This part carries the guide rollers on one side of a stacker's carriage and hands the forks' moment to them. Right and left together make 240 a year.

In side view, x runs toward the forks from the rollers' centre line, z up from the floor with the carriage lowered. The rollers are at z = 125 and 530. Each has a 40 mm pin with a nut on the far side, and pushes fore or aft with 11 kN.

The carriage plate's rear face is at x = 75; at this part it ends at z = 376. Below z = 200 a doubler covers it, 20 thick. An anchor bar for the lifting chains, z = 556 to 576, joins at the top. The leg's top is at z = 80. The mast's rear wall is at x = −51. Crosswise there are 48 mm between a height sensor and the mast's flanges, of which the pin's nut and end take 12.

At full lift, 1,140 up, an inductive switch at z = 1,700 with its face at x = −36 must see the carriage.

Both rollers have to share one rigid plate, or their pins won't stay parallel. I take 20 mm S355, which with nut and pin fills 32 of the 48 mm.

The front edge follows what it is welded to: x = 55 behind the doubler up to 200, then 75 along the carriage plate to 376. From there it runs on free at 75 to 520, and slants back to 49 at the top. Just above the doubler the upper roller gives 11 kN × 330 mm = 3.6 kN m. On a section 109 deep that is 92 MPa, without counting the carriage plate's help.

The bottom is at 84, 4 mm above the leg, and the top is flush with the anchor bar at 576.

The rear edge is straight, at x = −34. It clears the mast's wall by 17 mm and passes the switch at 2 mm, so the plate itself is the target. The top rear corner has only R5, to keep that edge long.

The outline is laser-cut. The two 40 mm holes are bored in line through the finished carriage, because welding would pull them out of true.

The part in CadQuery (millimetres):

```python
"""Roller plate. Its back edge, straight almost to the top, is the top switch's target.

Here x = 0 is the heel of the forks, 188 in front of the rollers' centre line.
"""

import cadquery as cq

MAST_FRONT = -137
MAST_DEEP = 102
MAST_X = MAST_FRONT - MAST_DEEP / 2
LEG_Z1 = 80
CARRIAGE_X0 = -113
ANCHOR_BAR_Z1 = 576
ROLLER_PLATE_T = 20
ROOT_T = 20
ROOT_TOP = 200
ROLLER_ZS = (125, 530)
ROLLER_PIN = 40

back = MAST_X - 34

plate = (
    cq.Workplane("XZ")
    .polyline([
        (back, LEG_Z1 + 4),
        (CARRIAGE_X0 - ROOT_T, LEG_Z1 + 4),
        (CARRIAGE_X0 - ROOT_T, ROOT_TOP),
        (CARRIAGE_X0, ROOT_TOP),
        (CARRIAGE_X0, 520),
        (-139, ANCHOR_BAR_Z1),
        (back, ANCHOR_BAR_Z1),
    ])
    .close()
    .extrude(ROLLER_PLATE_T / 2, both=True)
    .edges("|Y and <X").edges("<Z").fillet(20)
    .edges("|Y and <X").edges(">Z").fillet(5)
)

# bored in line after welding
pins = (
    cq.Workplane("XZ")
    .pushPoints([(MAST_X, z) for z in ROLLER_ZS])
    .circle(ROLLER_PIN / 2)
    .extrude(ROLLER_PLATE_T, both=True)
)

result = plate.cut(pins)
```
